- Rotor shaft of a servo motor that drives a gearhead. Datum: lower shaft end, z = 0.
- Gearhead hub: 14 mm bore with a flat 6.02 mm from the axis, gripping from z = 0 to 19.5.
- Front bearing 6002 (15 mm bore): z = 31 to 40.
- Magnet rotor: 18 mm bore, 50 mm long, from z = 63, bonded on.
- Rear bearing 6001 (12 mm bore): z = 149.5 to 157.5; its outer ring can float axially.
- Encoder magnet holder: M6 stud 9 mm long, seated on the upper end at z = 159.5.
- 3,000 rpm, 1.3 N m, 2.5 N m at peak, both directions.
- Dry, inside the motor.
- 400 a year.

Torsion is slight: 16 x 2,550 / (π x 14³) = 5 MPa. So the fits set the diameters, and C45 needs no hardening.

The largest diameter, 20 mm, is a collar from z = 40 to 63. It stops the front bearing from below and the rotor from above. Everything above it steps down, 17.96, 16 and 12.01 mm, so rotor and rear bearing slide on from the top without scraping a finished seat. The rotor's seat leaves 0.04 mm for adhesive; the bearing seats are 0.01 mm over size.

The lower end is 13.98 mm with a flat 22 mm long, a little more than the hub's grip. At peak torque the flat sees about 15 MPa on average.

The upper end has an M6 thread 11 mm deep for the magnet holder. Runout there becomes angle error, so the shaft is turned from both ends and all seats are then ground in one holding.

The part in build123d (millimetres):

```python
"""Steering shaft."""

from functools import cache
from math import hypot, radians, sin, tan
from build123d import *

def C(leg):
    return "chamfer", leg


PITCH = {3: 0.5, 4: 0.7, 5: 0.8, 6: 1, 8: 1.25, 10: 1.5, 12: 1.75, 14: 2}
TAP_DRILL = {3: 2.5, 4: 3.3, 5: 4.2, 6: 5, 8: 6.8, 10: 8.5, 12: 10.2, 14: 12}
B6001 = (12, 28, 8)
B6002 = (15, 32, 9)
SLIP = 0.04
BOND = 0.04
SEAT = 0.01
LEAD = 0.5
WHEEL_D = 230
AXLE_Z = WHEEL_D / 2
HEAD_TOP = 154
LID_Z = AXLE_Z + HEAD_TOP
LID_T = 9.5
RING_W = 14.5
RING_Z = LID_Z + LID_T
SLEW_Z = RING_Z + RING_W
SLEW_H = 28
GUARD_T = 1
CARRIER_Z = SLEW_Z + SLEW_H + GUARD_T
EAR_T = 14
BOARD_SPACER = 8
HOLDER_H = 12
AIR_GAP = 3
HOLDER_RISE = BOARD_SPACER - AIR_GAP - HOLDER_H  # from the face that carries the board
GEARHEAD_Z = CARRIER_Z + EAR_T
GEARHEAD_H = 61
SERVO_Z = GEARHEAD_Z + GEARHEAD_H
FRONT_H = 16
TUBE_L = 95
REAR_H = 29
TUBE_Z = SERVO_Z + FRONT_H
REAR_Z = TUBE_Z + TUBE_L
SERVO_STATOR, SERVO_STATOR_Z, SERVO_ROTOR_BORE = (64, 35, 50, 13), 436, 18
SERVO_SHAFT_Z, SERVO_SHAFT_D, SERVO_FLAT, SERVO_FLAT_L = SERVO_Z - 24, 14, 6, 22
REAR_PLATE_Z = 13.5
REGISTER_H = 2.5
SERVO_BOARD_Z = REAR_Z + REAR_H + REGISTER_H
SERVO_HOLDER_Z, SERVO_BEARING_Z = SERVO_BOARD_Z + HOLDER_RISE, REAR_Z + REAR_PLATE_Z + 1


def corners(points):
    """A closed outline as (point, middle of the arc that leads to it or None), its chamfers and rounds worked in."""
    path = []
    for k, (x, y, *finish) in enumerate(points):
        if not finish:
            path.append(((x, y), None))
            continue
        (kind, size), here = finish[0], Vector(x, y)
        back, on = ((Vector(*points[n % len(points)][:2]) - here).normalized() for n in (k - 1, k + 1))
        half = radians(back.get_angle(on)) / 2
        leg = size if kind == "chamfer" else size / tan(half)
        middle = here + (back + on).normalized() * (size / sin(half) - size)
        path += [(tuple(here + back * leg)[:2], None), (tuple(here + on * leg)[:2], tuple(middle)[:2] if kind == "round" else None)]
    return path


def face_of(path):
    """The face inside a closed outline, looking up."""
    starts = [path[-1][0]] + [point for point, _ in path[:-1]]
    spans = [(a, via, b) for a, (b, via) in zip(starts, path) if hypot(a[0] - b[0], a[1] - b[1]) > 1e-6]
    for way in (1, -1):
        face = Face(Wire([Edge.make_three_point_arc(*span[::way]) if span[1] else Edge.make_line(*span[::2 * way]) for span in spans[::way]]))
        if face.normal_at().Z > 0:
            return face
    return -face


def outline(points, plane=Plane.XY):
    return plane * face_of(corners(points))


def section(profile):
    """The half section of a turned piece."""
    return outline([(d / 2, z, *finish) for d, z, *finish in profile], Plane.XZ)


def measured_from(datum, profile):
    return [(d, z - datum, *finish) for d, z, *finish in profile]


def turned(profile):
    with BuildPart() as piece:
        revolve(section(profile), Axis.Z)
    return piece.part


def drill_point(d):
    return d / 2 / tan(radians(59))


def drilled_depth(size, depth):
    """How deep the full diameter of a tap drill goes under a thread of that depth."""
    return depth + 3 * PITCH[size]


@cache
def tapped(size, depth):
    """A blind tapped hole, downward from z = 0."""
    core, floor = TAP_DRILL[size], drilled_depth(size, depth)
    return turned([(0, 1), (size, 1), (size, -depth), (core, -depth), (core, -floor), (0, -floor - drill_point(core))])


def up(z):
    return Plane.XY.offset(z)


HOLDER_THREAD = 11
SERVO_SHAFT = measured_from(SERVO_SHAFT_Z, [
    (0, SERVO_SHAFT_Z), (SERVO_SHAFT_D - SLIP / 2, SERVO_SHAFT_Z, C(LEAD)), (SERVO_SHAFT_D - SLIP / 2, SERVO_Z + 5), (B6002[0] + SEAT, SERVO_Z + 6),
    (B6002[0] + SEAT, TUBE_Z), (20, TUBE_Z), (20, SERVO_STATOR_Z), (SERVO_ROTOR_BORE - BOND, SERVO_STATOR_Z),
    (SERVO_ROTOR_BORE - BOND, SERVO_STATOR_Z + SERVO_STATOR[2] + 1, C(LEAD)), (16, SERVO_STATOR_Z + SERVO_STATOR[2] + 1), (16, SERVO_BEARING_Z),
    (B6001[0] + SEAT, SERVO_BEARING_Z), (B6001[0] + SEAT, SERVO_HOLDER_Z, C(LEAD)), (0, SERVO_HOLDER_Z)])

with BuildPart() as shaft:
    revolve(section(SERVO_SHAFT), Axis.Z)
    with Locations((SERVO_FLAT, 0, 0)):
        Box(SERVO_SHAFT_D, SERVO_SHAFT_D, SERVO_FLAT_L, align=(Align.MIN, Align.CENTER, Align.MIN), mode=Mode.SUBTRACT)
    with Locations(up(SERVO_SHAFT[-1][1])):
        add(tapped(6, HOLDER_THREAD), mode=Mode.SUBTRACT)

result = shaft.part
```
